- Job: the soft body of a vacuum cup that lifts film packs. It seals on wrinkled film, takes up at least 5 mm of height and springs back.
- Datum: the free lip's plane is z = 0; the port's axis is Z.
- Metal insert, held inside: a windowed frame 40 x 15 mm from z = 15.5 to 18, and a hub about 15 mm across down to z = 11. Both hub faces are clamped and must stay bare.
- Above it: a sleeve with a 14.3 mm foot and a 14.7 mm collar stands on the insert, to be gripped and sealed. The holder's face is at z = 21.3.
- Below it: a 14.8 mm screw head, down to z = 9.2, put in through the mouth.
- 4 mm holder pins at x = ±15 enter the insert's sockets from above.
- Load: 25.5 N of lift at 60 kPa with the stroke used up.
- Room: 50 x 22 mm. 10 to 45 °C.
- 5,000 a year.

The lift needs 25.5 / 0.06 = 425 mm² with the stroke used up. A 45 x 20 mm outline with its waist 3.9 mm inside the crest would give 446 mm² while open, but the waist moves in by 1 mm a side as the fold closes. That would leave 356 mm², or 21.4 N, and miss the lift by 16%. So the outline is 49 x 21.5 mm, which the room allows, with 3 mm of TPU beyond the insert's ends and 1.75 mm beside it. That gives 456 mm² and 27.4 N, to be tested closed.

I mould it in TPU of 50 Shore A, over the insert. That grade lets the 0.8 mm fold act as hinge and spring, lets the screw's head through the 12.3 mm waist, and lets the cup stretch off a one-piece core. The lip thins to about 0.6 mm at its edge to follow wrinkles, and eight bumps stop it sticking to the fold.

Two plinths stop the pack after 6 mm, with an air channel along their faces. The block's top is at 21 mm, just under the holder's face. A 14.3 mm recess grips the 14.7 mm collar, and a 15 mm one below bares the hub for the screw. Side holes of 4.4 mm take the pins. Pockets and slots under the frame core out the thick places.

CAD program (build123d, mm):

```python
"""Cup."""

import math
from build123d import *

LENGTH, WIDTH, CORNER_R = 49, 21.5, 7.5  # closed, the waist's 456 mm2 lift 27.4 N at 60 kPa
HEIGHT, ROOF_Z = 21, 10.2
BLOCK_INSET = 1.5
FOOT_BLEND = 1  # between block and fold
RECESS_D, RECESS_DEPTH = 14.3, 3  # grips the sleeve and seals on it
HEAD_RECESS_D = 15  # bares the hub's underside for the screw's head
HOLE_D, HOLE_PITCH = 4.4, 30  # each leads to a blind socket in the insert
POCKET_D = 9.8  # cores the block out under each side hole
SLOT_LENGTH, SLOT_WIDTH, SLOT_X, SLOT_Y = 4.2, 3, 9.4, 5.7  # core out the four thick places between hub and pockets
GATE_D, VENT_D, STUB_HEIGHT = 4, 3, 0.2
STUB_X, STUB_Y = 11, 4
SEAM_WIDTH, SEAM_HEIGHT = 0.25, 0.06
POCKET_DRAFT = 1
LIP_INSET, LIP_EDGE, LIP_SOLE = 0.1, 0.4, 0.5
CREST, CREST_R = (0.35, 7.1), 1.1
WAIST, WAIST_R = (-4.5, 3.5), 0.9
INNER_CREST, INNER_CREST_R = (-0.65, 7.35), 0.4  # leaves a wall of 0.8
INNER_WAIST, INNER_WAIST_R = (-5.75, 3.55), 1.6
ROOF_INSET = 2.4
BUMP_R, BUMP_HEIGHT, BUMP_PITCH = 1.1, 0.55, 10
BUMP_RISE = 1.8  # from the lip's edge, up its slope
STROKE = 6  # until the pack meets the tread and the lip lies against the closed fold
TREAD_WIDTH, TREAD_R = 7.6, 0.6  # it stands inside the waist, which narrows from 12.3 to 10.3 as the fold closes
CHANNEL_WIDTH, CHANNEL_DEPTH = 1.5, 2  # keeps the air path from the ends open under film
INSERT_HEIGHT, PLATE = 7, 2.5
INSERT_LENGTH, INSERT_WIDTH, INSERT_R = 40, 15, 5  # the frame; polyurethane covers its ends by 3 and its sides by 1.75
HUB_FLAT = 12
HUB_D, HUB_R = 15.3, 1
RIM, WINDOW_R = 1.2, 0.7
SPOKE, HAUNCH, HAUNCH_WIDTH = 6, 1.8, 5  # they bear a push of 100 N on one end of the block
EYE_D = 7
INSERT_DRAFT = 2
INSERT_TOP = HEIGHT - RECESS_DEPTH
PLATE_Z = INSERT_TOP - PLATE
HUB_Z = INSERT_TOP - INSERT_HEIGHT
HOLES = [(side * HOLE_PITCH / 2, 0) for side in (-1, 1)]
LIP_ANGLE = math.degrees(math.atan2(WAIST[1] - LIP_EDGE, -LIP_INSET - WAIST[0]))
END_PLANE = Plane.XZ.shift_origin((LENGTH / 2, 0, 0))


def downward(z):
    """A level plane at that height, facing down."""
    return Plane((0, 0, z), x_dir=(1, 0, 0), z_dir=(0, 0, -1))


def outline(inset=0):
    """The cup's plan, so far inside the crest."""
    with BuildSketch(mode=Mode.PRIVATE) as plan:
        RectangleRounded(LENGTH - 2 * inset, WIDTH - 2 * inset, CORNER_R - inset)
    return plan.sketch


def frame_outline(inset=0):
    """The insert's plan, so far inside the frame's edge."""
    with BuildSketch(mode=Mode.PRIVATE) as plan:
        RectangleRounded(INSERT_LENGTH - 2 * inset, INSERT_WIDTH - 2 * inset, INSERT_R - inset)
    return plan.sketch


def outer_line(shift=0):
    """The outside of fold and lip, from the foot of the block to the lip's edge."""
    corners = [(-BLOCK_INSET, ROOF_Z), CREST, WAIST, (-LIP_INSET, LIP_EDGE)]
    with BuildLine(mode=Mode.PRIVATE) as line:
        FilletPolyline([(x + shift, z) for x, z in corners], radius=[CREST_R, WAIST_R])
    return line.wire()


def wall_section():
    """The wall of fold and lip, which tapers to the sealing edge."""
    outer = outer_line()
    with BuildSketch(END_PLANE, mode=Mode.PRIVATE) as section:
        with BuildLine():
            add(outer)
            inner = FilletPolyline((-ROOF_INSET, ROOF_Z), INNER_CREST, INNER_WAIST, (-LIP_INSET - LIP_SOLE, 0), radius=[INNER_CREST_R, INNER_WAIST_R])
            Line(outer @ 0, inner @ 0)
            Polyline(outer @ 1, (-LIP_INSET, 0), inner @ 1)
        make_face()
    return section.sketch


def seam_section():
    """The fine bead that the mould's side halves leave down each short end."""
    proud, sunk = outer_line(SEAM_HEIGHT), outer_line(-SEAM_WIDTH)
    with BuildSketch(END_PLANE, mode=Mode.PRIVATE) as section:
        with BuildLine():
            add([proud, sunk])
            Polyline(proud @ 0, ((proud @ 0).X, HEIGHT), ((sunk @ 0).X, HEIGHT), sunk @ 0)
            Line(proud @ 1, sunk @ 1)
        make_face()
    return section.sketch


def bump_places():
    """On the lip's upper face and square to it: three along each side, one at each end."""
    inset = LIP_INSET + BUMP_RISE * math.cos(math.radians(LIP_ANGLE))
    z = LIP_EDGE + BUMP_RISE * math.sin(math.radians(LIP_ANGLE))
    half = [Pos(k * BUMP_PITCH, inset - WIDTH / 2, z) * Rot(X=LIP_ANGLE) for k in (-1, 0, 1)]
    half.append(Pos(LENGTH / 2 - inset, 0, z) * Rot(Y=LIP_ANGLE) * Rot(Z=90))
    return [Rot(Z=turn) * place * Pos(Z=BUMP_HEIGHT - BUMP_R) for turn in (0, 180) for place in half]


def sides(solid):
    """The faces that run along Z."""
    return solid.faces().filter_by(lambda face: abs(face.normal_at().Z) < 0.5)


def insert_body(stock=0):
    """The insert without its port and sockets, drafted both ways from the frame's underside. As cast, it has stock under the hub."""
    with BuildPart(mode=Mode.PRIVATE) as frame:
        with BuildSketch(Plane.XY.offset(PLATE_Z)):
            add(frame_outline())
            # Four windows that the polyurethane keys through
            with BuildSketch(mode=Mode.SUBTRACT):
                add(frame_outline(RIM + WINDOW_R))
                Circle(HUB_D / 2 + WINDOW_R, mode=Mode.SUBTRACT)
                Rectangle(LENGTH, SPOKE + 2 * WINDOW_R, mode=Mode.SUBTRACT)
                with Locations(*HOLES):
                    Circle(EYE_D / 2 + WINDOW_R, mode=Mode.SUBTRACT)
                offset(amount=WINDOW_R)
        extrude(amount=PLATE)
        draft(sides(frame), Plane.XY.offset(PLATE_Z), INSERT_DRAFT)
    with BuildPart(mode=Mode.PRIVATE) as haunches:
        # A haunch under each spoke, where it meets the hub
        with Locations(downward(PLATE_Z)):
            Cone(HUB_D / 2 + HAUNCH, HUB_D / 2 - 0.5, HAUNCH + 0.5, align=(Align.CENTER, Align.CENTER, Align.MIN))
        Box(LENGTH, HAUNCH_WIDTH, 2 * HEIGHT, mode=Mode.INTERSECT)
    with BuildPart(mode=Mode.PRIVATE) as body:
        # Hub, with a flat toward each long wall
        with BuildSketch(downward(PLATE_Z)):
            Circle(HUB_D / 2)
            Rectangle(HUB_D, INSERT_WIDTH, mode=Mode.INTERSECT)
            RectangleRounded(HUB_FLAT, INSERT_WIDTH, HUB_R)
        extrude(amount=PLATE_Z - HUB_Z + stock)
        draft(sides(body), downward(PLATE_Z), INSERT_DRAFT)
        add([frame.part, haunches.part])
    return body.part


with BuildPart() as cup:
    # Block
    with BuildSketch(Plane.XY.offset(ROOF_Z)):
        add(outline(BLOCK_INSET))
    extrude(amount=HEIGHT - ROOF_Z)
    # Fold and lip
    sweep(wall_section(), path=outline().wire())
    # Blend at the foot of the block
    foot = cup.edges().filter_by_position(Axis.Z, ROOF_Z, ROOF_Z)
    fillet(Wire.combine(foot).sort_by(SortBy.LENGTH)[-1].edges(), FOOT_BLEND)
    # Mould seam
    seam = extrude(seam_section(), amount=SEAM_WIDTH / 2, both=True)
    mirror(seam, about=Plane.YZ)
    # Bumps, which keep the lip from sticking to the closed fold
    with Locations(*bump_places()):
        Sphere(BUMP_R, arc_size1=20, align=None)
    # Stub of the gate, and the mark of the vent pin
    with BuildSketch(Plane.XY.offset(HEIGHT)):
        with Locations((STUB_X, STUB_Y)):
            Circle(GATE_D / 2)
        with Locations((-STUB_X, -STUB_Y)):
            Circle(VENT_D / 2)
    extrude(amount=STUB_HEIGHT)
    # Tread, between the head's recess and the pockets, with an air channel along its face
    with BuildSketch(Plane.XY.offset(STROKE)) as tread:
        Rectangle(HOLE_PITCH, TREAD_WIDTH)
        Circle(HEAD_RECESS_D / 2, mode=Mode.SUBTRACT)
        with Locations(*HOLES):
            Circle(POCKET_D / 2, mode=Mode.SUBTRACT)
        fillet(tread.vertices(), TREAD_R)
    extrude(amount=ROOF_Z - STROKE)
    with BuildSketch(Plane.XY.offset(STROKE)):
        Rectangle(HOLE_PITCH, CHANNEL_WIDTH)
    extrude(amount=CHANNEL_DEPTH, mode=Mode.SUBTRACT)
    # Room for the insert, and the recesses above and below it
    add(insert_body(), mode=Mode.SUBTRACT)
    with Locations((0, 0, HEIGHT)):
        Hole(RECESS_D / 2, RECESS_DEPTH)
    with BuildSketch(Plane.XY.offset(ROOF_Z)):
        Circle(HEAD_RECESS_D / 2)
    extrude(amount=HUB_Z - ROOF_Z, mode=Mode.SUBTRACT)
    # Side holes from above, pockets and slots from below, all as far as the insert
    with Locations(*[(x, y, HEIGHT) for x, y in HOLES]):
        Hole(HOLE_D / 2, RECESS_DEPTH)
    with BuildSketch(Plane.XY.offset(ROOF_Z)):
        with Locations(*HOLES):
            Circle(POCKET_D / 2)
        with GridLocations(2 * SLOT_X, 2 * SLOT_Y, 2, 2):
            SlotOverall(SLOT_LENGTH, SLOT_WIDTH)
    extrude(amount=PLATE_Z - ROOF_Z, taper=POCKET_DRAFT, mode=Mode.SUBTRACT)

result = cup.part
```
